This part grips the top cap of a cartridge fuse and carries 63 A from a cable clamp above it.

Datum: the housing's upright seat, with distances forward from it and heights from the middle of the grip.

- Cap: 22.2 mm across, 16 mm long, top end at height 4.3. Its axis is 17.2 forward at height 0 and leans 12 degrees forward toward the top.
- The cap enters and leaves through the front, 1,600 times.
- An insulating wall, 21 mm wide, comes between the grip's sides to within 2.6 of the seat.
- The cable is clamped against a plane 4 forward. The clamp screw's axis is at height 24; the clamp is 10 long with a window 12.4 wide.
- A separate spring will press on the grip from outside.

Cable pull reaches 236 N upward; the housing can guide the strip where needed. Indoors, warm. Yearly need: 100,000.

Current decides the material: half-hard ETP copper, silver-plated for the wiping contact. One 1.5 mm strip from a progressive die makes jaws and tail together. The 12 mm tail gives 63 / 18 = 3.5 A/mm².

Two flat jaws, 10 mm wide, stand 22.2 mm apart. Being flat, they touch the leaning cap along a line of about 8 mm. Their ends flare 30 degrees and open the mouth to about 25 mm.

The insulating wall settles the profile. A base level with the clamping plane would have its front at 5.5 mm, in the wall's way. I keep the base on the seat, with its front at 1.5 mm, and step the tail 4 mm forward through two 45 degree bends.

If the tail took the whole cable pull, guided on both sides of the step, bending would be 236 x 2 / 4.5 = 105 MPa plus 13 MPa direct. Bend radii equal the thickness.

The part in CadQuery (millimetres):

```python
"""Upper clip. Base on z = 0, jaws toward +z, joggled tail toward -y."""

from math import cos, radians, sin
import cadquery as cq

HEIGHT = 112
FUSE_D = 22.2
SCREW_IN = 8
CLIP_T, CLIP_R, FLARE, FLARE_L = 1.5, 1.5, 30, 2.2
TAIL_Y, TAIL_W, TAIL_PAST = 15.5, 12, 4.9
UPPER_Y, UPPER_Z, UPPER_W, UPPER_JAW, JOGGLE_Z, JOGGLE = 11.5, 80, 10, 16.2, 87.6, 45
JAWS = [(FUSE_D / 2 - CLIP_R, 90, CLIP_R), (UPPER_JAW, -FLARE, CLIP_R), (FLARE_L, 0, 0)]
JOGGLE_SLANT = (TAIL_Y - UPPER_Y - (2 * CLIP_R + CLIP_T) * (1 - cos(radians(JOGGLE)))) / sin(radians(JOGGLE))
JOGGLE_END = JOGGLE_Z + (2 * CLIP_R + CLIP_T) * sin(radians(JOGGLE)) + JOGGLE_SLANT * cos(radians(JOGGLE))
UPPER_TAIL = [(JOGGLE_Z - UPPER_Z, JOGGLE, CLIP_R), (JOGGLE_SLANT, -JOGGLE, CLIP_R), (HEIGHT - SCREW_IN + TAIL_PAST - JOGGLE_END, 0, 0)]


def chord(radius, turn, heading):
    """The step from the start of a bend to its end."""
    length = 2 * radius * sin(radians(abs(turn) / 2))
    angle = radians(heading + turn / 2)
    return length * cos(angle), length * sin(angle)


def strip(plane, legs, t, way=1):
    """The section of a bent strip from the middle of its base toward one side."""
    section, heading = cq.Workplane(plane), 90 - 90 * way
    # out along the underside
    for straight, turn, radius in legs:
        section = section.polarLine(straight, heading)
        if turn:
            outer = radius + t if turn > 0 else radius
            section = section.tangentArcPoint(chord(outer, turn * way, heading))
            heading += turn * way
    # across the end and back along the upper side
    section = section.polarLine(t, heading + 90 * way)
    for straight, turn, radius in reversed(legs):
        if turn:
            inner = radius if turn > 0 else radius + t
            section = section.tangentArcPoint(chord(inner, -turn * way, heading + 180))
            heading -= turn * way
        section = section.polarLine(straight, heading + 180)
    return section.close()


right_jaw = strip("XZ", JAWS, CLIP_T).extrude(UPPER_W / 2, both=True)
left_jaw = strip("XZ", JAWS, CLIP_T, -1).extrude(UPPER_W / 2, both=True)
tail = strip("YZ", UPPER_TAIL, CLIP_T, -1).extrude(TAIL_W / 2, both=True)

result = right_jaw.union(left_jaw).union(tail)
```
